The rod of a gas-loaded balance cylinder pulls on a lug of a robot's link arm. Your part joins the rod to the bearing on the lug's pin.

The datum is the bearing's centre. The bearing is a sealed spherical roller bearing, 35 × 72 × 28, with its middle 20.5 mm from the lug's face; the eye must not touch that face. The rod's end face is 90 mm away, and carries an M24 × 2 stud 30 mm long. The pull is 22 kN with the arm upright and 32 kN at the far end of a crash, and never reverses. The eye rocks on the bearing as the arm swings. Three hundred a year, in a dusty shop.

The load is a steady pull in one plane, which suits an eye milled from flat bar. S355 is strong enough, as the weakest section shows.

The bar is 40 mm thick, which leaves 0.5 mm to the lug. The bearing goes in from one side against a 6 mm lip with a 65 mm opening, and a circlip holds it on the other. It sits in the middle of the thickness, in line with the rod.

The head is 86 mm across, so 7 mm of wall stand round the bearing and 5.5 mm at the circlip's groove. With the lip, both sides together have about 590 mm². At 32 kN that is 54 MPa on average.

The sides run straight from the head to a neck 42 mm wide. Its M24 × 2 thread is 34 mm deep, so the rod's shoulder seats before the stud reaches the bottom.

CAD program (CadQuery, mm):

```python
"""Rod eye."""

import math
import cadquery as cq

LEAD_IN = 0.6
CLIP_GROOVE, CLIP_WIDTH = 75, 2.65  # DIN 472
EYE_W = 40
BEARING_OD, BEARING_WIDTH, ROD_EYE_D, ROD_EYE_LIP = 72, 28, 86, 65  # 85 kN static, for a pull of 22 to 32 kN
ROD_THREAD = 24
ROD_PITCH = 2
EYE_NECK = 90
EYE_THREAD = 34


def polar(r, angle):
    return r * math.cos(math.radians(angle)), r * math.sin(math.radians(angle))


def drill_point(d):
    return d / 2 / math.tan(math.radians(59))


def rod_eye_outline():
    """The outline of a band round the eye and the two corners of its neck."""
    r, corner, u, v = ROD_EYE_D / 2, 5, 16, 5 - EYE_NECK
    tilt = math.degrees(math.atan2(v, u) + math.acos((r - corner) / math.hypot(u, v)))
    top_y, top_z = polar(r, tilt)
    side_y, side_z = polar(corner, tilt)
    mid_y, mid_z = polar(corner, (tilt - 90) / 2)
    return (
        cq.Workplane("YZ")
        .moveTo(top_y, top_z)
        .threePointArc((0, r), (-top_y, top_z))
        .lineTo(-u - side_y, v + side_z)
        .threePointArc((-u - mid_y, v + mid_z), (-u, -EYE_NECK))
        .lineTo(u, -EYE_NECK)
        .threePointArc((u + mid_y, v + mid_z), (u + side_y, v + side_z))
        .close()
    )


EYE_FACE, EYE_SEAT_DEPTH = -EYE_W / 2, (EYE_W + BEARING_WIDTH) / 2

# The bearing's seat with its lead-in, circlip groove and lip
seat_r = BEARING_OD / 2
seat_end = EYE_FACE + EYE_SEAT_DEPTH
groove_end = seat_end - BEARING_WIDTH
bore = (
    cq.Workplane("XY")
    .polyline([
        (EYE_FACE, 0),
        (EYE_FACE, seat_r + LEAD_IN),
        (EYE_FACE + LEAD_IN, seat_r),
        (groove_end - CLIP_WIDTH, seat_r),
        (groove_end - CLIP_WIDTH, CLIP_GROOVE / 2),
        (groove_end, CLIP_GROOVE / 2),
        (groove_end, seat_r),
        (seat_end, seat_r),
        (seat_end, ROD_EYE_LIP / 2),
        (EYE_W / 2, ROD_EYE_LIP / 2),
        (EYE_W / 2, 0),
    ])
    .close()
    .revolve(360, (0, 0, 0), (1, 0, 0))
)

# Blind thread, drilled three pitches deeper
core = ROD_THREAD - ROD_PITCH
thread_end = EYE_THREAD - EYE_NECK
drill_end = thread_end + 3 * ROD_PITCH
thread = (
    cq.Workplane("XZ")
    .polyline([
        (0, -EYE_NECK),
        (ROD_THREAD / 2, -EYE_NECK),
        (ROD_THREAD / 2, thread_end),
        (core / 2, thread_end),
        (core / 2, drill_end),
        (0, drill_end + drill_point(core)),
    ])
    .close()
    .revolve(360, (0, 0, 0), (0, 1, 0))
)

result = rod_eye_outline().extrude(EYE_W / 2, both=True).cut(bore).cut(thread)
```
